Keep dry dust and chips out of a slide, without touching anything that moves. The piece hangs between two end plates 442 mm apart. x is from the middle, z from the table.

Each plate has countersunk 3.4 mm holes at x ±46, z 76.6, 11 mm deep, for M3 screws. A pad on each plate reaches 3 mm into the end of this piece, out to x ±51.9 and up to z 74.5, with round notches 8.5 mm across about x ±46, z 77.4.

The carriage runs underneath: deck top at z 72 out to x 50, then a trough from x 50 to 56 with its floor at z 58.5, then a wing. A flat fixture plate travels above at z 87.5.

There is no load but handling. 1,200 a year.

Nothing may rub, so the seal is a long narrow gap. The skirts hang into the troughs down to z 60, 1.5 mm above the floor, with 2 mm outside and 2.2 mm inside. The top is at z 84, which leaves 3.5 mm under the fixture plate.

With only handling to bear, a 1.8 mm wall will do. The shape is constant over 442 mm, so I extrude it in 6063-T6. The screw holes come from the die as well: two 6.5 mm ribs with ports at tapping size, open below through a 1.3 mm slit, need only a tap 11 mm deep at each end. The ribs clear the deck by 1.35 mm and lie in the notches of the pads.

It is milled to 441.8 mm, so that it drops between the plates with 0.2 mm to spare.

CAD program (CadQuery, mm):

```python
"""Cover."""

from math import sqrt
import cadquery as cq

EDGE = 0.4  # broken edges
PITCH = {3: 0.5, 4: 0.7, 5: 0.8, 6: 1.0}
ROOF_X, EAVE_Z, CROWN_Z = 54, 79, 84
ROOF = [(ROOF_X, EAVE_Z, 5), (30.5, 82.3, 5.5), (28, CROWN_Z, 2), (0, CROWN_Z)]
BASE_L = 442
COVER_L = BASE_L - 0.2
COVER_T, SKIRT_Z = 1.8, 60
LINING, BOSS_ROOTS_Z = [(29.8, 80.6, 7), (27.4, CROWN_Z - COVER_T, 1)], (77.5, 78.8)
COVER_PORT, COVER_BOSS_D, COVER_SLIT, COVER_THREAD = (46, 76.6), 6.5, 1.3, 11


def both(x, *rest):
    """A place on the left and its twin on the right."""
    return [(-x, *rest), (x, *rest)]


def outline(corners):
    wire = cq.Wire.makePolygon([cq.Vector(*corner[:2]) for corner in corners], close=True)
    for x, y, radius in (corner for corner in corners if len(corner) == 3):
        corner = cq.selectors.NearestToPointSelector((x, y, 0)).filter(wire.Vertices())
        wire = wire.fillet2D(radius, corner)
    return cq.Sketch().face(wire)


def symmetric(half):
    right = [corner for corner in half if corner[0]]
    return outline(right + [(-x, *rest) for x, *rest in reversed(right)])


def screw_port(x, z, d, slit):
    """An extruded port at the core size of its tap, open toward -z."""
    r = (d - PITCH[d]) / 2
    mouth = -sqrt(r**2 - (slit / 2) ** 2)
    return (
        cq.Workplane("XZ", origin=(x, 0, z))
        .moveTo(slit / 2, mouth)
        .threePointArc((0, r), (-slit / 2, mouth))
        .lineTo(-slit / 2, -1.5 * d)
        .lineTo(slit / 2, -1.5 * d)
        .close()
        .extrude(-COVER_L)
    )


def bored(x, z, d, depth, lead):
    """The room of a hole from the front face: a bore under a chamfered mouth."""
    return (
        cq.Workplane("YZ", origin=(x, 0, z))
        .polyline([(0, 0), (0, -d / 2 - lead), (lead, -d / 2), (depth, -d / 2), (depth, 0)])
        .close()
        .revolve(360, (0, 0), (1, 0))
    )


(port_x, port_z), boss, skirt = COVER_PORT, COVER_BOSS_D / 2, ROOF_X - COVER_T

room = (
    cq.Workplane("XZ")
    .placeSketch(symmetric([
        (skirt, SKIRT_Z), (skirt, BOSS_ROOTS_Z[0], 2),
        (port_x + boss, BOSS_ROOTS_Z[0], 0.8), (port_x + boss, port_z - boss, 2.5),
        (port_x - boss, port_z - boss, 2.5), (port_x - boss, BOSS_ROOTS_Z[1], 0.8),
        *LINING,
    ]))
    .extrude(-COVER_L)
)

part = (
    cq.Workplane("XZ")
    .placeSketch(symmetric([(ROOF_X, SKIRT_Z), *ROOF]))
    .extrude(-COVER_L)
    .cut(room)
    .edges("|Y and <Z")
    .fillet(0.6)
)

for x, z in both(*COVER_PORT):
    thread = bored(x, z, 3, COVER_THREAD, EDGE)
    part = (
        part.cut(screw_port(x, z, 3, COVER_SLIT))
        .cut(thread)
        .cut(thread.mirror("XZ", (0, COVER_L / 2, 0)))
    )

result = part
```
